- Lower deck of a quadcopter with 285 mm between opposite motors. It closes the clamp on four arm roots from below and runs back to carry the tail.
- Datum: frame centre, x across, y aft.
- Arms: lie on its top face at 40° to x; M3 screws from below at (±23.5, ±16) and (±9, ±26).
- Circuit-board stack: four M3 screws on a 30.5 mm square about the centre.
- Tail posts, 5 mm in diameter, M3 from below: (±15.25, 47.5) and (±12.25, 103).
- Video transmitter: a warm 27 mm square box on the top face, centred at y 79, with four M2 screws on a 20 mm square.
- Load: each motor lifts up to 20 N at 142.5 mm from the centre. The aircraft lands on this plate's screw heads.
- As light as is practical; dry weather; 3,000 a year.

The plate mostly ties screws together, so low mass counts for more than strength. I choose 2.5 mm phenolic laminate: it weighs half as much as aluminium and doesn't conduct beside the electronics. It is routed from flat sheet.

The outline follows the screws. It is 57 mm wide under the arm roots, draws in at the sides between them, and narrows to 29 mm beside the video transmitter. It widens again to 35 mm at the tail, which leaves 3.6 mm of laminate beside the last post holes.

Two windows save mass. The rear one, 10 x 24 mm, lies under the video transmitter and lets air reach its underside. A 10 mm bridge between the windows ties the sides together. Their corners have radii of 3 and 2 mm, so a 3 mm cutter passes through without stopping. Holes are 3.2 mm for M3 and 2.2 mm for M2.

The part in FreeCAD (millimetres):

```python
"""Rear plate. Lies under the arm roots and runs back to the tail."""

import math
import FreeCAD as App
import Part
from FreeCAD import Vector


def four(x, y):
    return [(x, y), (-x, y), (-x, -y), (x, -y)]


def pairs(*places):
    return [(side * x, y) for x, y in places for side in (-1, 1)]


PLATE_T = 2.5
M3_HOLE = 3.2
M2_HOLE = 2.2
END_POST, MID_POST = (12.25, 103), (15.25, 47.5)
REAR_POSTS = pairs(MID_POST, END_POST)
STACK = 30.5  # standard stack pattern
STACK_HOLES = four(STACK / 2, STACK / 2)
ROOT_HOLES = [(23.5, 16), (9, 26)]
ARM_SCREWS = [place for hole in ROOT_HOLES for place in four(*hole)]
REAR_HALF = [(12, -31, 3), (29, -17, 3), (22.5, 0, 10), (29, 17, 3), (19, 29, 6), (19, 62, 4), (14.5, 67, 4), (14.5, 85, 4), (17.5, 89, 4),
             (17.5, 107.5, 4.5), (8, 107.5, 3), (5, 101, 3)]
REAR_WINDOWS = [[(-8, 36, 3), (8, 36, 3), (8, 60, 3), (-8, 60, 3)], [(-5, 70, 2), (5, 70, 2), (5, 94, 2), (-5, 94, 2)]]
VTX_Y = 79
VTX_PITCH = 20
VTX_HOLES = [(x, VTX_Y + y) for x, y in four(VTX_PITCH / 2, VTX_PITCH / 2)]


def both_sides(half):
    """A whole outline from its right half."""
    return half + [(-x, y, r) for x, y, r in reversed(half)]


def outline(corners):
    """The face inside the rounded corners."""
    points, arcs, edges = [Vector(x, y, 0) for x, y, _ in corners], [], []
    for k, (_, _, r) in enumerate(corners):
        corner = points[k]
        come = (corner - points[k - 1]).normalize()
        go = (points[(k + 1) % len(points)] - corner).normalize()
        turn = come.getAngle(go)
        reach = r * math.tan(turn / 2)
        middle = corner + (go - come).normalize() * (r / math.cos(turn / 2) - r)
        arcs.append((corner - come * reach, middle, corner + go * reach))
    for (start, middle, end), following in zip(arcs, arcs[1:] + arcs[:1]):
        edges.append(Part.Arc(start, middle, end).toShape())
        edges.append(Part.LineSegment(end, following[0]).toShape())
    return Part.Face(Part.Wire(edges))


plate = outline(both_sides(REAR_HALF)).extrude(Vector(0, 0, PLATE_T))
cuts = [outline(window).extrude(Vector(0, 0, PLATE_T)) for window in REAR_WINDOWS]
for x, y in REAR_POSTS + ARM_SCREWS + STACK_HOLES:
    cuts.append(Part.makeCylinder(M3_HOLE / 2, PLATE_T, Vector(x, y, 0)))
for x, y in VTX_HOLES:
    cuts.append(Part.makeCylinder(M2_HOLE / 2, PLATE_T, Vector(x, y, 0)))

result = plate.cut(cuts)
Part.show(result)
```
